Four a year, two to a unit, facing each other inside a vertical tube of 55 mm bore. Each leads one edge of a sensor ribbon, 36 mm wide and 0.25 mm thick, straight down behind a sinking probe. The probe is 27 mm across and runs on the tube's axis. Spring shoes 7 mm wide bear on it 30 degrees to either side of each guide, and stand 1.8 mm further in once it has passed; the ribbon must never touch them. The ribbon comes off a rounded turner whose underside is 114.5 mm above the tube's foot, and needs leading all the way to the foot. A steering ramp is fixed on top of the part by an M2 screw, 24.4 mm from the axis. Two M2.5 screws through the tube's wall hold each guide, 28 and 64 mm above the tube's foot. The ribbon slides dry, with a few newtons of drag, at -100 C.

A slot round each edge holds the ribbon in the one plane that misses the shoes. It is 2.4 mm wide, and its floor lies 18.8 mm from the axis, which gives the ribbon 0.8 mm of side play. The walls start at 14.3 mm, so they clear the probe by 0.8 mm and still overlap the ribbon by 3.7 mm. At 1.6 mm thick they pass the shoes with about 1 mm to spare.

The ribbon arrives loosely, so the slot opens to 7.4 mm over the top 10 mm, and the outside widens with it to keep the walls even. A small flare at the foot keeps the ribbon off the sharp end. The guide is milled from aluminium bar, with its back rounded to the tube's bore. Behind the slot there are 8.7 mm of metal, enough for two blind M2.5 threads from outside and the ramp's M2 thread from above.

The part in CadQuery (millimetres):

```python
"""Ribbon guide. One edge of the ribbon (the science tether) runs down its slot, between the spring shoes. The turner (entry guide) and the steering ramp (funnel) stand on its top."""

import cadquery as cq

PITCH = {2: 0.4, 2.5: 0.45, 3: 0.5, 4: 0.7, 5: 0.8, 6: 1.0}  # ISO 261 coarse
RUN_OUT = 3  # pitches of drilled hole under a blind thread
FRAME_BOTTOM = 31
SKIN_T = 1
TOWER_D, TOWER_WALL = 58, 1.5
TOWER_R, TOWER_IN = TOWER_D / 2, TOWER_D / 2 - TOWER_WALL
TOWER_FOOT = FRAME_BOTTOM + SKIN_T
ENTRY_GUIDE_H = 8
ENTRY_GUIDE_GAP = 0.5
LANE_SCREWS = (96, 60)
LANE_TAP = 5.5
LANE_HALF, LANE_WALL, LANE_IN, LANE_FLOOR = 1.2, 1.6, 14.3, 18.8  # the ribbon guides' slots keep the tether 1.4 from the nearest shoe
LANE_FUNNEL, LANE_MOUTH = (10, 2.5), (3, 0.7)  # length and flare above and below
FUNNEL_SCREW_X = 24.4
FUNNEL_TAP = 5
DECK_Z = 139
DECK_T = 2
MONITOR_H = 14
MONITOR_Z = DECK_Z + DECK_T + MONITOR_H


def both_sides(half):
    """A whole outline from its right half."""
    return [*half, *[(-x, y) for x, y in reversed(half)]]


def tapped_hole(body, plane, points, size, depth):
    """A blind thread with its drilled run-out, at each point of the plane."""
    body = body.copyWorkplane(plane).pushPoints(points).hole(size, depth)
    return body.copyWorkplane(plane).pushPoints(points).hole(size - PITCH[size], depth + RUN_OUT * PITCH[size])


ENTRY_GUIDE_TOP = MONITOR_Z - ENTRY_GUIDE_GAP
LANE_TOP = ENTRY_GUIDE_TOP - ENTRY_GUIDE_H

top, half = LANE_TOP - TOWER_FOOT, LANE_HALF + LANE_WALL
(funnel, flare), (mouth, bell) = LANE_FUNNEL, LANE_MOUTH

guide = (
    cq.Workplane("YZ", origin=(LANE_IN, 0, 0))
    .polyline(both_sides([(half, 0), (half, top - funnel), (half + flare, top)]))
    .close()
    .extrude(TOWER_R)
    .intersect(cq.Workplane("XY").circle(TOWER_IN).extrude(top))
)

slot = (
    cq.Workplane("XY")
    .rect(2 * (LANE_FLOOR + bell), 2 * (LANE_HALF + bell))
    .workplane(offset=mouth)
    .rect(2 * LANE_FLOOR, 2 * LANE_HALF)
    .workplane(offset=top - funnel - mouth)
    .rect(2 * LANE_FLOOR, 2 * LANE_HALF)
    .workplane(offset=funnel)
    .rect(2 * (LANE_FLOOR + bell), 2 * (LANE_HALF + flare))
    .loft(ruled=True)
)
guide = guide.cut(slot)

wall = cq.Workplane("YZ", origin=(TOWER_IN, 0, -TOWER_FOOT))
guide = tapped_hole(guide, wall, [(0, z) for z in LANE_SCREWS], 2.5, LANE_TAP)
guide = tapped_hole(guide, cq.Workplane("XY", origin=(0, 0, top)), [(FUNNEL_SCREW_X, 0)], 2, FUNNEL_TAP)

result = guide
```
